A screw-driven spreader pushes disc brake pistons back into their caliper. This part stands in the place of a brake pad and passes the thrust on. Each tool has two, so 40,000 are needed a year.

- It goes into a pad opening of 126 x 66 mm. The closed tool is 42 mm wide, of which its sleeve and gaps take 34 mm, so each plate may be 4 mm thick.
- It must cover two pistons 45 mm across, centred 25 mm to each side of the screw's axis along the opening.
- A steel stud stands at its centre, with a shoulder at least 16 mm across on the inner face. The stud ends in a soft hexagon, 11 mm across flats with corners of R2, which can be spread to 15 mm.
- Nothing may stand out of the outer face.
- Worst thrust: 9 kN, shared by both pistons. The stud also tries to turn in the part, with up to 25 N m when someone hauls on the handle at the end of travel.
- Brake dust, damp and road salt.

The pistons span 95 mm, so the plate is 114 x 60 mm. Its corners are cut back to a 40 mm end, which still covers both pistons and saves weight.

Bending sets the thickness. Each piston bears 4.5 kN at 25 mm from the axis, and the 15 mm countersink leaves 45 mm of width. At 4 mm the stress is 4500 x 25 / (45 x 4² / 6) = 940 MPa. That calls for hardened steel: C45 at about 44 HRC yields at about 1,250 MPa.

A hexagonal hole takes the turning moment. Its 90-degree countersink, 15 mm across at the outer face, gives the stud's soft end room to spread and finish flush.

Plates are pierced and blanked from annealed strip, countersunk, then quenched between flat dies to stay flat, and tempered to about 44 HRC. The outline's corners have R3, which suits the blanking die. Tumbling and oiled black oxide finish them.

The part in FreeCAD (millimetres):

```python
"""Pressure plate."""

import math

import FreeCAD as App
import Part
from FreeCAD import Vector

PLATE_L, PLATE_W, PLATE_T, PLATE_R = 114, 60, 4, 3
PLATE_SIDE, PLATE_END = 62, 40  # the straight edges between the cut corners
HEX_AF, HEX_R, SINK_D = 11, 2, 15  # each stud is riveted flush in a countersunk hexagon


def rounded_prism(points, radius):
    """A prism as thick as the plate, its top at z = 0 and its upright edges rounded."""
    corners = [Vector(x, y, -PLATE_T) for x, y in points]
    outline = Part.makePolygon(corners + corners[:1])
    prism = Part.Face(outline).extrude(Vector(0, 0, PLATE_T))
    upright = [e for e in prism.Edges if abs(e.Vertexes[0].Z - e.Vertexes[-1].Z) > PLATE_T / 2]
    return prism.makeFillet(radius, upright)


def rivet_end():
    """A stud's end as set: it fills the plate's hexagon and countersink."""
    corner_r = HEX_AF / 2 / math.cos(math.pi / 6)
    hexagon = rounded_prism(
        [
            (corner_r * math.cos(i * math.pi / 3), corner_r * math.sin(i * math.pi / 3))
            for i in range(6)
        ],
        HEX_R,
    )
    sink = Part.makeCone(SINK_D / 2, SINK_D / 2 - PLATE_T, PLATE_T, Vector(0, 0, -PLATE_T))
    return hexagon.fuse(sink).removeSplitter()


plate = rounded_prism(
    [
        (PLATE_W / 2, -PLATE_SIDE / 2),
        (PLATE_W / 2, PLATE_SIDE / 2),
        (PLATE_END / 2, PLATE_L / 2),
        (-PLATE_END / 2, PLATE_L / 2),
        (-PLATE_W / 2, PLATE_SIDE / 2),
        (-PLATE_W / 2, -PLATE_SIDE / 2),
        (-PLATE_END / 2, -PLATE_L / 2),
        (PLATE_END / 2, -PLATE_L / 2),
    ],
    PLATE_R,
).cut(rivet_end())

result = plate
Part.show(result)
```
